- Two of these bars hold the two sides of a worn back frame at a fixed distance. The upper one also carries the shoulder straps.
- Datum: the bar's middle.
- At each end stands a 6 mm plate with a 7 mm hole. The plates' inner faces are 67.25 mm from the datum. Screws can be put in from outside. A plate comes off outward once the arm's hinge on it is unpinned and its two bolts to the frame are undone.
- The frame's rear edge runs 8 mm in front of the bar's axis.
- Two straps of 25 mm webbing hang on the bar, centred 39 mm each side of the datum. Their sewn loops slide on over the ends.
- Each strap pulls with up to 110 N. The frame can pull or push along a bar with about 600 N.
- Sweat and rain; the bar comes out when the straps are washed.
- Needed: 20 a year.

The straps bend the bar with 110 N × 28 mm = 3.1 N m. A 10 mm tube with a 4 mm bore has a section modulus of 96 mm³, so it sees 32 MPa, and the frame's 600 N adds 9 MPa. That is little for 6061-T6, and the tube stays 3 mm clear of the frame's edge.

The bar is drawn tube, turned at both ends. The shoulders are 134.5 mm apart and set the width of the frame. Beyond each, a spigot 6.9 mm across and 2.5 mm long centres the bar in its 7 mm hole.

Each end is drilled out to 4.2 mm and tapped M5, 13 mm deep. A 14 mm screw through the plate gets 10.5 mm of thread.

Nothing is larger than the 10 mm body, so finished loops slide on from either end. Both ends are alike, and the bar cannot be fitted the wrong way round. Over its spigots it is 139.5 mm long, and the plates stand 134.5 mm apart, so undoing its screws does not free it. For washing, undo both bars' screws at one end and take that plate off first.

The part in CadQuery (millimetres):

```python
"""Tie bar."""

import cadquery as cq

STRUT_Y = 65
CORE_T = 5
CORE_PLAY = 0.5
CORE_Y = STRUT_Y - CORE_PLAY / 2  # from the bar's middle to the middle of the frame's side, which is CORE_T thick
TIE_D = 10
TIE_SPIGOT = 7
TIE_SPIGOT_L = 2.5


def revolved(profile):
    return cq.Workplane("XZ").polyline(profile).close().revolve(360, (0, 0), (0, 1))


TIE_HALF, TIE_SPIGOT_D, TIE_THREAD, TIE_BORE = CORE_Y + CORE_T / 2, TIE_SPIGOT - 0.1, 13, 4

r, spigot, end = TIE_D / 2, TIE_SPIGOT_D / 2, TIE_HALF + TIE_SPIGOT_L
floor = end - TIE_THREAD
half = [(TIE_BORE / 2, floor - 4.06), (2.1, floor - 4), (2.1, floor), (2.5, floor), (2.5, end), (spigot - 0.3, end), (spigot, end - 0.3), (spigot, TIE_HALF), (r, TIE_HALF)]  # M5

result = revolved(half + [(x, -z) for x, z in reversed(half)])
```
